Background: on a spot welding gun, a steel push rod drives the moving electrode's holder through an insulating cup. The rod end links the two. All lengths run forward from the push rod's front face.

What it has to do:
- screw into the rod's M30 × 1.5 thread, which is 28 mm deep;
- carry two lock rings, 10 mm thick each, directly in front of the rod;
- fill the cup's 22 mm bore, which opens at 34 mm and ends at 68 mm;
- let an 8 mm cross pin through at 51 mm. The pin lies level, so the rod end must stop at any angle and be held there while the rings are tightened;
- push with 5000 N against the cup's floor, and pull with as much if the caps stick.

It works in damp air. We need 300 a year.

Because the pin hole must end up level, there is no shoulder: the part turns to its angle in the thread and the rings lock it. The M30 thread is 44 mm long, 24 mm in the rod and 20 mm for the rings.

In front is a 21.96 mm stub that slides into the cup and meets its floor with about 16 MPa. The weakest section is at the 8.1 mm pin hole. About 205 mm² remains there, which gives 24 MPa at 5000 N, so plain C45 bar serves without hardening. It is turned, then zinc plated against damp.

Two flats, 19 mm across, lie from 22 to 32 mm, between rings and cup. A spanner there holds the angle while the rings are tightened. The hole is 8.1 mm across, so that the pin slides through.

CAD program (CadQuery, mm):

```python
"""Rod end. Z runs forward from its rear end, which lies 24 mm inside the push rod; the rod's front face is at z = 24."""

import cadquery as cq

THREAD_DEPTH = 1.1
DOWEL = 8
BLOCK_X = 222
CROSS_PIN_X = 14
CUP_L = 37
CUP_FLOOR = 6
STUB_D = 22
STUB_AF = 19
ROD_END = 185
END_M = 30
RING_T, END_DEPTH = 10, 24

STUB_END = BLOCK_X + CUP_L - CUP_FLOOR
END_THREAD = END_DEPTH + 2 * RING_T
ROD_END_L = STUB_END - ROD_END + END_DEPTH
ROD_END_PROFILE = [
    (0, 0),
    (END_M / 2 - THREAD_DEPTH, 0),
    (END_M / 2, THREAD_DEPTH),
    (END_M / 2, END_THREAD - THREAD_DEPTH),
    (END_M / 2 - THREAD_DEPTH, END_THREAD),
    (STUB_D / 2 - 0.02, END_THREAD),
    (STUB_D / 2 - 0.02, ROD_END_L - 1),
    (STUB_D / 2 - 1.02, ROD_END_L),
    (0, ROD_END_L),
]

spanner_flats = (
    cq.Workplane("XY", origin=(0, 0, END_THREAD + 2))
    .pushPoints([(0, -0.75 * STUB_AF), (0, 0.75 * STUB_AF)])
    .rect(2 * STUB_AF, STUB_AF / 2)
    .extrude(10)
)

cross_pin_hole = (
    cq.Workplane("XZ", origin=(0, STUB_D / 2, BLOCK_X + CROSS_PIN_X - ROD_END + END_DEPTH))
    .circle((DOWEL + 0.1) / 2)
    .extrude(STUB_D)
)

result = (
    cq.Workplane("XZ")
    .polyline(ROD_END_PROFILE)
    .close()
    .revolve(360, (0, 0, 0), (0, 1, 0))
    .cut(spanner_flats)
    .cut(cross_pin_hole)
)
```
